Barrel of a servo motor, which holds the stator and carries its heat and torque to the front flange. Sizes in mm from the front joint face, z to the rear.

- Stator: 74.97 to 75.06 across, z 5.5 to 45.5; must not turn under 7.2 N m with the barrel at 100 °C. Resin poured in later bonds it to the wall.
- Front and rear housings: spigots 74.85 across and 5 long, each with an O-ring; rear joint at z 62. The rear spigot is notched where the plug below passes.
- Four M4 tie screws run through at (±36, ±22.5).
- Four M6 mounting screws on a 90 circle, heads 10 across, pass along the outside.
- Outline within 80 square.
- On the -x side: a plug 10.4 wide and 3.6 high enters at z 55.9; M2.5 box screws at z 53, y ±10.5; M3 earth screw at z 48.7. The box seals round plug and earth screw, but not round its own screws.
- Yearly need: 20,000.

A 75 mm stator in an 80 mm square leaves about 2.5 mm of wall, too little to give any away to casting draft. The section is constant, so I extrude it in 6063-T6, saw it and bore it.

The bore is 74.9 mm, nominally 0.1 tight. At 160 °C it grows by 74.9 x 23e-6 x 140 = 0.24 mm and drops over the stack. An 80 K rise in service takes about 0.066 of the fit, so the loosest pair also needs the resin's bond.

Behind the stack the bore steps down to 70 mm. The step stops the stator, and it thickens the wall to 6.6 mm at the box screws, enough for blind threads that let no water in. A relief groove ahead of the step lets the stack seat squarely.

The corner channels clear the mounting screws. The tie holes are 4.8 mm and keep 1.6 mm of wall outside. The plug gets a window of 12.5 x 5.5 mm.

CAD program (CadQuery, mm):

```python
"""Stator housing. z runs along the axis to the rear; the front joint face lies at z = 20."""

from math import radians, tan
import cadquery as cq

FRAME = 80
HALF = FRAME / 2
FLANGE_END = 20
HOUSING_END = 82
CHANNEL = 26.5  # from the axis to the walls of the corner channels
CHANNEL_R = 5
EDGE = 2
TIE_AT = (36, 22.5)
THROUGH = 9  # reaches through any wall under a box
LEAD_IN = 0.4
PITCH = {2.5: 0.45, 3: 0.5, 4: 0.7, 6: 1, 8: 1, 10: 1}
STATOR_D = 75
SHRINK = 0.1  # the housing goes on at 160 C; at 110 C a nominal pair is still 0.02 tight and holds 60 N m
HOUSING_BORE = STATOR_D - SHRINK
SHOULDER_BORE = 70  # behind the stack: the stator stops on it, and the wall takes blind screw holes
SEAT_RELIEF = (HOUSING_BORE + 0.5, 1.6)  # diameter, width
TIE_BORE = 4.8
SPIGOT_L = 5  # 2.6 of plain land centres it before its O-ring is squeezed
MOUTH = (0.35, 0.6)  # the lead-in of a spigot's socket: across, along
STACK = 40
STACK_Z = 25.5
STACK_END = STACK_Z + STACK
CHEEK_H = (4.2, 6.2)
BOARD_Z = STACK_END + CHEEK_H[1]
BOARD = (41, 69, 1.6)
PHASE_SOCKET = (12, 5.2, 13, 6)
PHASE_Z = BOARD_Z + BOARD[2] + PHASE_SOCKET[1] / 2
WINDOW = (12.5, 5.5)  # in the stator housing; a notch in the brake housing's spigot continues it
POWER_TAP = 3.8
BOX_RUN_OUT = 1.6  # pitches
POWER_BOX_Z = 73
POWER_SCREW = 10.5
EARTH_AT = (-4.3, 0)


def drilled(thread, depth, run_out=3):
    """Depth of the hole for a thread of that depth; the run-out is in pitches."""
    return depth + run_out * PITCH[thread]


def tapped_hole(thread, depth, run_out=3):
    """A blind tapped hole that opens at x = 0 and runs toward +x."""
    core, floor = thread - PITCH[thread], drilled(thread, depth, run_out)
    return (
        cq.Workplane("XY")
        .polyline([
            (0, 0), (0, thread / 2), (depth, thread / 2), (depth, core / 2),
            (floor, core / 2), (floor + core / 2 * tan(radians(31)), 0),
        ])
        .close()
        .revolve(360, (0, 0), (1, 0))
    )


POWER_SIDE = cq.Plane(origin=(-HALF, 0, POWER_BOX_Z), xDir=(0, 0, 1), normal=(-1, 0, 0))


def mouth(bore, face, way):
    """The lead-in of the socket for a spigot, from the joint face inward."""
    return [(bore + 2 * MOUTH[0], face), (bore, face + way * MOUTH[1])]


SOCKET_Z = HOUSING_END - SPIGOT_L - 0.5
STATOR_SEAT = [*mouth(HOUSING_BORE, FLANGE_END, 1), (HOUSING_BORE, STACK_END),
               (SHOULDER_BORE + 2 * LEAD_IN, STACK_END), (SHOULDER_BORE, STACK_END + LEAD_IN), (SHOULDER_BORE, SOCKET_Z)]
SPIGOT_SOCKET = [(HOUSING_BORE, SOCKET_Z), *mouth(HOUSING_BORE, HOUSING_END, -1)[::-1]]

# The square with its four corner channels
bar = (
    cq.Workplane("XY", origin=(0, 0, FLANGE_END))
    .rect(FRAME, 2 * CHANNEL)
    .extrude(HOUSING_END - FLANGE_END)
    .edges("|Z")
    .chamfer(EDGE)
)
housing = (
    bar.union(bar.rotate((0, 0, 0), (0, 0, 1), 90))
    .edges("|Z")
    .filter(lambda e: abs(abs(e.Center().x) - abs(e.Center().y)) < 0.01)
    .fillet(CHANNEL_R)
)

# Stator seat and spigot socket
bore = (
    cq.Workplane("XZ")
    .polyline([(0, FLANGE_END)] + [(d / 2, z) for d, z in STATOR_SEAT + SPIGOT_SOCKET] + [(0, HOUSING_END)])
    .close()
    .revolve(360, (0, 0), (0, 1))
)
relief = (
    cq.Workplane("XY", origin=(0, 0, STACK_END - SEAT_RELIEF[1]))
    .circle(SEAT_RELIEF[0] / 2)
    .extrude(SEAT_RELIEF[1])
)
housing = housing.cut(bore).cut(relief)

# Tie screws
ties = (
    cq.Workplane("XY")
    .rarray(2 * TIE_AT[0], 2 * TIE_AT[1], 2, 2)
    .circle(TIE_BORE / 2)
    .extrude(HOUSING_END)
)
housing = housing.cut(ties)

# Power box: screws, earth hole and phase window
power_hole = tapped_hole(2.5, POWER_TAP, BOX_RUN_OUT)
for y in (POWER_SCREW, -POWER_SCREW):
    housing = housing.cut(power_hole.translate((-HALF, y, POWER_BOX_Z)))

openings = (
    cq.Workplane(POWER_SIDE)
    .pushPoints([EARTH_AT])
    .circle(3 / 2)
    .extrude(-THROUGH)
    .pushPoints([(PHASE_Z - POWER_BOX_Z, 0)])
    .slot2D(*WINDOW, 90)
    .extrude(-THROUGH)
)
housing = housing.cut(openings)

result = housing
```
